In a robotic parcel locker, this part joins a tray loader to the carriage that lifts it; each machine has a left and a right lift, 300 in all a year, and one design should suit both. From the centre line and the tray level, the loader's wall has M6 threads at ±110 and ±180, 35 and 115 mm down, and its flat face reaches from 6 to 158 down; on the other face come two 12.7 mm cheeks at ±63 with M6 threads 80 down, 30 and 200 up, and a belt clamp with M6 threads at ±33, 25 to 175 up in steps of 50. A camera sits on the loader's side, 182 aside and 195 up, and a cable chain's end on the other, 150 aside and 50 up, both with two M4 screws side by side, 38 mm apart for the camera and 46 for the chain; the camera's lead passes through this part 40 below the camera, in a grommet for a 14 mm hole. The loader weighs 65 kg full, 250 mm out, and an 80 mm buffer, 105 aside, stops the top edge at 240 up, taking 90 J in 25 mm.

Everything bolts to one of two parallel faces, so a flat plate does the whole job: 6061-T6, 420 x 398 mm and 9.53 mm thick, laser-cut, drilled in a jig and left bare. Aluminium keeps the lifted mass down; this plate weighs about 4 kg.

The camera and chain holes are repeated on both sides of the centre line. Half of them stay empty, but the same plate then fits the left and the right lift.

The cheeks' screws are countersunk, because the loader's wall lies flat over the lowest of them. At rest, the loader pulls at the upper row with 65 × 9.81 × 0.25 / 0.08 = 2 kN, or 500 N on each of four M6 screws. If the buffer's force rises evenly, it reaches 7.2 kN. Over 80 mm of edge that is 9 MPa, so the bare edge can take the stop. The loader still drives upward then, and pulls at the lower row instead, with at most 7.2 × 0.25 / 0.08 = 22.5 kN, or 5.6 kN on each of its four screws. That is eleven times the pull at rest, but an M6 screw of class 8.8 bears 11.6 kN, so that class holds.

The cheeks' screws need a higher class. The stop also pulls the plate off the cheeks at their lowest two screws, 74 mm below the top of the loader's wall, with at most 7.2 × 0.25 / 0.074 = 24.3 kN, or 12.2 kN on each. With its countersunk head an M6 screw bears only 80% of its class's load: 9.3 kN in class 8.8, but 13.3 kN in class 10.9. So the cheeks' six screws must be of class 10.9.

CAD program (CadQuery, mm):

```python
"""Back plate. The lift carriage's plate; the loader's side is at x = 0."""

import cadquery as cq

THICK = 9.53
CLEAR = {3: 3.4, 4: 4.5, 5: 5.5, 6: 6.6, 8: 9, 10: 11}  # ISO 273 medium clearance holes
SUNK_HEAD = 2.24  # ISO 10642 head, in thread diameters
CHAIN_END_SCREW = 23
CLAMP_SCREWS = [(y, z) for y in (-33, 33) for z in (-75, -25, 25, 75)]
CLAMP_Z = 100
BACK_CHAIN = (150, 50)
BACK_W = 420
BACK_TOP = 240
CHEEK_T = 12.7
CHEEK_Y = 57
CHEEK_SCREW_ZS = (-80, 30, 200)
BACK_SCREW_ZS = (-115, -35)
BACK_SCREWS = [(y, z) for y in (-180, -110, 110, 180) for z in BACK_SCREW_ZS]
CAMERA_SCREW = 19
CAMERA_LEAD = 40
LOADER_CAMERA = (182, 195)
PROFILE_BOTTOM = -158
SMALL_GROMMET_D = 14


def both(half):
    return -half, half


y, z = LOADER_CAMERA
result = (
    cq.Workplane("YZ")
    .moveTo(0, (BACK_TOP + PROFILE_BOTTOM) / 2)
    .rect(BACK_W, BACK_TOP - PROFILE_BOTTOM)
    .extrude(-THICK)
    .edges("|X")
    .fillet(10)
    .pushPoints([(y, z) for y in both(CHEEK_Y + CHEEK_T / 2) for z in CHEEK_SCREW_ZS])
    .cskHole(CLEAR[6], SUNK_HEAD * 6, 90)
    .pushPoints(BACK_SCREWS + [(y, CLAMP_Z + z) for y, z in CLAMP_SCREWS])
    .hole(CLEAR[6])
    .pushPoints([(side * y + dy, z) for side in (-1, 1) for dy in both(CAMERA_SCREW)])
    .hole(4)
    .pushPoints([(side * y, z - CAMERA_LEAD) for side in (-1, 1)])
    .hole(SMALL_GROMMET_D)
    .pushPoints([(side * BACK_CHAIN[0] + dy, BACK_CHAIN[1]) for side in (-1, 1) for dy in both(CHAIN_END_SCREW)])
    .hole(4)
)
```
